In a robot's spring balancer this rod pulls a piston against the springs, with a force that swings between 11.5 and 25 kN over a 226 mm stroke, while it slides through a 40 mm composite bush and a rubber wiper in dusty air. Measured from the pin at its pulling end, an eye offers an M24 × 2 thread that starts at 72 mm and runs 33 mm toward the pin; the piston's hub, bored 24.5 mm, lies between 614 and 638 mm, is held by an M24 × 2 lock nut 19 mm high behind it, and nothing may stand out past 662 mm. The lathes take 650 mm, and 3,000 rods are needed a year.

Only tension acts on the rod, so the bush sets its main diameter: 39.96 mm, ground and hard-chromed, because grit that passes the wiper would score soft steel.

Both ends step down to 24 mm and are threaded M24 × 2. The steps do the locating. One shoulder draws up against the eye at 72 mm, the other against the piston's hub at 614 mm. The pull itself passes through the threads, from the lock nut behind the hub to the eye.

At the eye a 21 mm neck, 4 mm long, lets the thread run out before the shoulder. It is the weakest section: 25 kN on 346 mm² is 72 MPa, which C45 bears as a pulsating load.

The rod ends at 661 mm, inside the piston's back. Its whole length of 619 mm fits the lathe in one piece, from bright bar. Chamfers of 1.5 mm lead both threads in.

CAD program (build123d, mm):

```python
"""Balancer rod."""

import math
from typing import NamedTuple
from build123d import *

SLIP = 0.04  # off a shaft that slides into its bore
STOCK = 3  # on cast faces that are machined
EDGE_BREAK = 0.5  # the chamfer on cut edges that a hand meets; small pieces are tumbled instead
ORIGIN = ((0, 0),)


def oblong(u0, u1, v0, v1, radius=0):
    return [(u0, v0, radius), (u1, v0, radius), (u1, v1, radius), (u0, v1, radius)]


class Seat(NamedTuple):
    """A round machined face or bore, from its floor outward. A fit has a lead-in at its mouth."""
    plane: Plane
    d: float
    height: float
    cored: float = 0  # diameter that is open before the cut
    lead: float = 0
    points: list = ORIGIN


class Flat(NamedTuple):
    """An oblong machined face."""
    plane: Plane
    u0: float
    u1: float
    v0: float
    v1: float
    height: float = STOCK


class Groove(NamedTuple):
    """A circlip's groove in a bore, from its inner flank outward."""
    plane: Plane
    d: float
    width: float


class Trough(NamedTuple):
    """A cast hollow whose floor and walls are milled."""
    floor: Flat
    depth: float

    @property
    def outline(self):
        return oblong(*self.floor[1:5], 10)

    @property
    def plane(self):
        return self.floor.plane


class Neck(NamedTuple):
    """A groove round a turned piece, from the diameter over it down to d."""
    over: float
    d: float
    start: float
    end: float


class Gland(NamedTuple):
    """An O-ring's groove in a face, along an outline."""
    plane: Plane
    outline: list


class RoundGland(NamedTuple):
    """Likewise along a circle."""
    plane: Plane
    d: float

    @property
    def ring(self):
        """Bore and cord of its O-ring."""
        return self.d - LID_CORD, LID_CORD

    @property
    def place(self):
        return self.plane.offset(LID_CORD / 2 - GLAND_DEPTH).location


class Rebate(NamedTuple):
    """A face behind a flange, outside an outline; a disc cutter reaches it from the flange's front, toward which the plane looks."""
    plane: Plane
    outline: list
    reach: float
    width: float


class Rim(NamedTuple):
    """The broken edge of a face, round its outline or round a hollow in it."""
    plane: Plane
    outline: list
    hollow: bool = False


class RoundRim(NamedTuple):
    """Likewise along circles."""
    plane: Plane
    d: float
    hollow: bool = False
    points: list = ORIGIN


class Round(NamedTuple):
    """A turned piece: steps of (diameter, from, to) along z, with a chamfer on each corner that stands out."""
    outside: list
    inside: list = ()
    chamfer: float = 0.5

    def line(self, inner=False):
        steps, way, points = self.inside if inner else self.outside, -1 if inner else 1, []
        for k, (d, start, end) in enumerate(steps):
            for z, other, inward in ((start, k - 1, 1), (end, k + 1, -1)):
                rise = way * (d - steps[other][0]) / 2 if 0 <= other < len(steps) else math.inf
                corner = [(d / 2 - way * self.chamfer, z), (d / 2, z + inward * self.chamfer)]
                points += corner[::inward] if rise > 2 * self.chamfer else [(d / 2, z)]
        return points

    @property
    def profile(self):
        return self.line() + (self.line(True)[::-1] or [(0, self.outside[-1][2]), (0, self.outside[0][1])])


LID_CORD, GLAND_WIDTH, GLAND_DEPTH = 2.4, 3, 1.85  # O-rings under lids and caps
EYE_SHANK = 72
PISTON_AT = -644  # its spring seat, from the rod's pin
PISTON_BACK, PISTON_HUB = PISTON_AT - 18, (PISTON_AT + 6, PISTON_AT + 30)
ROD = Round([(24, PISTON_BACK + 1, PISTON_HUB[1]), (40 - SLIP, PISTON_HUB[1], -EYE_SHANK), (21, -EYE_SHANK, -EYE_SHANK + 4), (24, -EYE_SHANK + 4, -EYE_SHANK + 30)], chamfer=1.5)


def corners(points):
    """For each corner (u, v) or (u, v, radius) of an outline: where it begins, its arc's middle and centre, and where it ends."""
    found = []
    for before, at, after in zip([points[-1], *points], points, [*points[1:], points[0]]):
        corner, radius = Vector(at[:2]), at[2] if len(at) > 2 else 0
        if not radius:
            found.append((corner, None, None, corner))
            continue
        back, on = (Vector(before[:2]) - corner).normalized(), (Vector(after[:2]) - corner).normalized()
        half, inward = math.radians(back.get_angle(on)) / 2, (back + on).normalized()
        centre = corner + inward * (radius / math.sin(half))
        found.append((corner + back * (radius / math.tan(half)), centre - inward * radius, centre, corner + on * (radius / math.tan(half))))
    return found


def sketch(points, plane=Plane.XY):
    bends = corners(points)
    with BuildSketch(plane) as flat:
        with BuildLine():
            for (start, middle, _, end), following in zip(bends, [*bends[1:], bends[0]]):
                if middle is not None:
                    ThreePointArc(start, middle, end)
                if (following[0] - end).length > 1e-6:
                    Line(end, following[0])
        make_face()
    return flat.sketch


def turned(points, plane=Plane.XY, mode=Mode.ADD):
    """Revolves a profile of (radius, height) about the plane's normal."""
    section = Plane(plane.origin, x_dir=plane.x_dir, z_dir=-plane.y_dir)
    return revolve(sketch(points, section), Axis(plane.origin, plane.z_dir), mode=mode)


def slab(points, plane, thickness, edge=0, far_edge=0, draft=0, mode=Mode.ADD):
    """Extrudes an outline; edge rounds both rims, far_edge only the far one."""
    with BuildPart() as piece:
        extrude(sketch(points, plane), thickness, dir=plane.z_dir, taper=draft)
        ends = piece.faces().filter_by(plane).sort_by(Axis(plane.origin, plane.z_dir))
        if edge or far_edge:
            fillet(ends.edges() if edge else ends[-1].edges(), edge or far_edge)
    return add(piece.part, mode=mode)


def rods(d, start, end, plane=Plane.XY, points=ORIGIN, bore=0, mode=Mode.ADD):
    """Cylinders or tubes along the plane's normal."""
    with BuildSketch(plane.offset(start)) as flat:
        with Locations(*points):
            Circle(d / 2)
            if bore:
                Circle(bore / 2, mode=Mode.SUBTRACT)
    return extrude(flat.sketch, end - start, dir=plane.z_dir, mode=mode)


def edge_wedge(rim):
    """What the chamfer takes off a rim that lies at z = 0."""
    with BuildPart() as wedge:
        if isinstance(rim, RoundRim):
            r, out = rim.d / 2, -EDGE_BREAK if rim.hollow else EDGE_BREAK
            turned([(r - 2 * out, EDGE_BREAK), (r + out, EDGE_BREAK), (r + out, -2 * EDGE_BREAK)])
        else:
            def grown(by, z):
                return offset(sketch(rim.outline, Plane.XY.offset(z)), by, kind=Kind.INTERSECTION, mode=Mode.PRIVATE)

            extrude(grown(2 * EDGE_BREAK, -2 * EDGE_BREAK), 3 * EDGE_BREAK, dir=(0, 0, 1), taper=45 * rim.hollow)
            if rim.hollow:
                mirror(about=Plane.XY.offset(-EDGE_BREAK / 2), mode=Mode.REPLACE)
            else:
                extrude(grown(EDGE_BREAK, -2 * EDGE_BREAK), 4 * EDGE_BREAK, dir=(0, 0, 1), taper=45, mode=Mode.SUBTRACT)
    return wedge.part


def machine(cuts):
    """Cuts faces, seats, grooves, holes and edge breaks."""
    waste, wedges, aside = [], [], {"mode": Mode.PRIVATE}
    for cut in cuts:
        if isinstance(cut, Flat):
            waste.append(slab(oblong(*cut[1:5], 9), cut.plane, cut.height + 0.5, **aside))
        elif isinstance(cut, Trough):
            waste.append(slab(cut.outline, cut.plane, cut.depth + 0.5, **aside))
        elif isinstance(cut, Groove):
            waste.append(rods(cut.d, 0, cut.width, cut.plane, **aside))
        elif isinstance(cut, Neck):
            waste.append(rods(cut.over + 1, cut.start, cut.end, bore=cut.d, **aside))
        elif isinstance(cut, Gland):
            outer, inner = (offset(sketch(cut.outline, cut.plane), side * GLAND_WIDTH / 2, **aside) for side in (1, -1))
            waste.append(extrude(outer - inner, GLAND_DEPTH, dir=-cut.plane.z_dir, **aside))
        elif isinstance(cut, RoundGland):
            waste.append(rods(cut.d + GLAND_WIDTH, -GLAND_DEPTH, 0, cut.plane, bore=cut.d - GLAND_WIDTH, **aside))
        elif isinstance(cut, Rebate):
            kept = sketch(cut.outline, cut.plane)
            waste.append(extrude(offset(kept, cut.reach, **aside) - kept, cut.width, dir=-cut.plane.z_dir, **aside))
        elif isinstance(cut, (Rim, RoundRim)):
            wedges += [cut.plane.location * Pos(*point) * edge_wedge(cut) for point in getattr(cut, "points", ORIGIN)]
        elif isinstance(cut, Seat) and cut.lead:
            r, top = cut.d / 2, cut.height
            waste.append(turned([(0, 0), (r, 0), (r, top - cut.lead), (r + cut.lead + 0.2, top + 0.2), (0, top + 0.2)], cut.plane, **aside))
        elif isinstance(cut, Seat):
            waste.append(rods(cut.d, 0, cut.height + 0.5, cut.plane, cut.points, **aside))
        else:
            waste.append(rods(cut.d, -cut.depth - cut.through, 0.5, cut.plane, cut.points, **aside))
            if cut.kind == "tap" and not cut.through:
                waste.append(rods(cut.d - cut.pitch, -cut.pilot_depth, 0, cut.plane, cut.points, **aside))
            if cut.bare:
                wedges += [cut.plane.location * Pos(*point) * edge_wedge(RoundRim(cut.plane, cut.d, True)) for point in cut.points]
    for solids in filter(None, (waste, wedges)):
        add(solids, mode=Mode.SUBTRACT)


shape = ROD
cuts = ()

with BuildPart() as piece:
    turned(shape.profile)
    machine(cuts)

result = piece.part
```
